- Clamps a sliding crank arm to its shaft at any chosen throw.
- The arm is 25 wide and 10 thick, with a slot 9 wide and 44 long. The shaft's flats stand in the slot, and its end lies 0.5 below the arm's outer face.
- An M6 x 12 cap screw, head 10 in diameter, goes into the shaft's end. It is tightened to 5 N m.
- The crank's plunger sleeve, 14.3 in diameter, comes as near as 26 from the shaft's axis, centre to centre.
- The user's hand passes close by at every turn, so nothing may catch it.
- Needed: 1,500 a year, for a milling machine accessory wetted by coolant.

A standard M6 washer would bridge the 9 mm slot with little bearing at each side. This one is 22 mm in diameter, so it rests 6.5 mm wide on each side of the slot. It also stays clear of the plunger sleeve, which comes no nearer than 18.8 mm from the axis.

At 5 N m the screw pulls 5 / (0.2 x 0.006) = 4,200 N. Over about 188 mm2 of contact that is 22 MPa, light for steel on steel.

It is 5 mm thick, to carry the load across the slot. With the 0.5 mm gap to the shaft's end, the M6 x 12 screw still has 6.5 mm of thread. Above a 1.5 mm rim the outside tapers to 13 mm, a little wider than the screw head, so the washer itself has no square edge toward the hand.

It is a plain turned part with a 6.6 mm hole, so free-cutting steel bar suits it, blackened.

The model, in FreeCAD:

```python
"""Crank washer."""

import FreeCAD as App
import Part
from FreeCAD import Vector

CLEAR = {4: 4.5, 5: 5.5, 6: 6.6, 8: 9, 10: 10.5}  # clearance holes, ISO 273
WASHER_D, WASHER_TOP_D, WASHER_T, WASHER_RIM = 22, 13, 5, 1.5

rim = Part.makeCylinder(WASHER_D / 2, WASHER_RIM)
cone = Part.makeCone(WASHER_D / 2, WASHER_TOP_D / 2, WASHER_T - WASHER_RIM, Vector(0, 0, WASHER_RIM))
hole = Part.makeCylinder(CLEAR[6] / 2, WASHER_T + 2, Vector(0, 0, -1))

washer = rim.fuse(cone).cut(hole).removeSplitter()

result = washer
Part.show(result)
```
